- Closes the hole through which rollers enter a one-piece outer race, and carries them as they pass. Radii from the race's axis.
- Race: 55.5 mm outside, 41 mm bore, 100Cr6, with a radial hole 5.5 mm across.
- The race's groove is a 90° vee on a 40.5 mm pitch circle, for 4 mm rollers. At its root is a relief 1 mm wide, down to radius 23.15.
- A 2 mm hole in the race crosses the radial hole at radius 25, parallel to the axis.
- Load: about that of one roller, 570 N at 45°.
- No step may be felt at the joint. The plug comes out to fill the row and must go back exactly as it was finished.
- 1,500 a year, in grease.

The rollers must cross the joint without a step, so the plug is finished in its own ring. It is the same 100Cr6, turned, hardened and ground to 0.005 mm of play in the hole. Its flanks are ground last, with the ring's.

It is 7 mm long, from radius 27.5 to 20.5: just below the ring's outside and level with its bore. The inner end carries the 90° groove and the 1 mm relief.

A roller pushes it outward with 570 × 0.707 = 400 N. A pin through a 2 mm cross hole, 2.5 mm from the outer end, holds it. The pressure on the hole is 400 / (2 × 5.5) = 36 MPa.

The driver slot is 1 mm off centre. Turned by half a turn the plug would look wrong, so it goes back the way it was ground.

The model, in FreeCAD:

```python
"""Loading plug. Its outer end lies at z = 0 and z runs inward; the race's axis lies at z = 27.5, along x."""

import math

import FreeCAD as App
import Part
from FreeCAD import Vector

LEAD = 0.3
ROW_PCD = 40.5
ROLLER_D = 4
RING_BORE = 41
VEE = ROLLER_D * math.cos(math.radians(45))  # from the row's middle to the apex of each groove
RELIEF_W, RELIEF = 1, 2.9  # width of the grinding relief, and its floor from the row's middle
PLUG_D = 5.5
PLUG_OUT = 27.5
PLUG_PLAY = 0.005
PLUG_L = PLUG_OUT - RING_BORE / 2
PLUG_SLOT_W, PLUG_SLOT_DEPTH, PLUG_SLOT_OFFSET = 1, 0.5, 1  # off centre, so that a driver puts the plug back the way it was ground
PIN_D = 2
PIN_R = 25


# Pinned into the loading hole and ground with the ring, so that the raceway runs through it flush
plug = Part.makeCylinder((PLUG_D - PLUG_PLAY) / 2, PLUG_L)
plug = plug.makeChamfer(LEAD, [e for e in plug.Edges if e.BoundBox.ZMax < LEAD])

# raceway, drawn on the far side of the bearing's axis so that its seam stays clear of the plug
row_z = PLUG_OUT + ROW_PCD / 2
vee = Part.Face(Part.makePolygon([
    Vector(-VEE, 0, row_z),
    Vector(0, 0, row_z + VEE),
    Vector(VEE, 0, row_z),
    Vector(-VEE, 0, row_z),
]))
raceway = vee.revolve(Vector(0, 0, PLUG_OUT), Vector(1, 0, 0), 360)
plug = plug.cut(raceway)

# relief
relief = Part.makeBox(RELIEF_W, 2 * PLUG_D, RELIEF,
                      Vector(-RELIEF_W / 2, -PLUG_D, PLUG_OUT - ROW_PCD / 2 - RELIEF))
plug = plug.cut(relief)

# driver slot
slot = Part.makeBox(PLUG_SLOT_W, 2 * PLUG_D, PLUG_SLOT_DEPTH,
                    Vector(PLUG_SLOT_OFFSET - PLUG_SLOT_W / 2, -PLUG_D, 0))
plug = plug.cut(slot)

pin_hole = Part.makeCylinder(PIN_D / 2, 2 * PLUG_D,
                             Vector(-PLUG_D, 0, PLUG_OUT - PIN_R), Vector(1, 0, 0))
plug = plug.cut(pin_hole)

result = plug.removeSplitter()
Part.show(result)
```
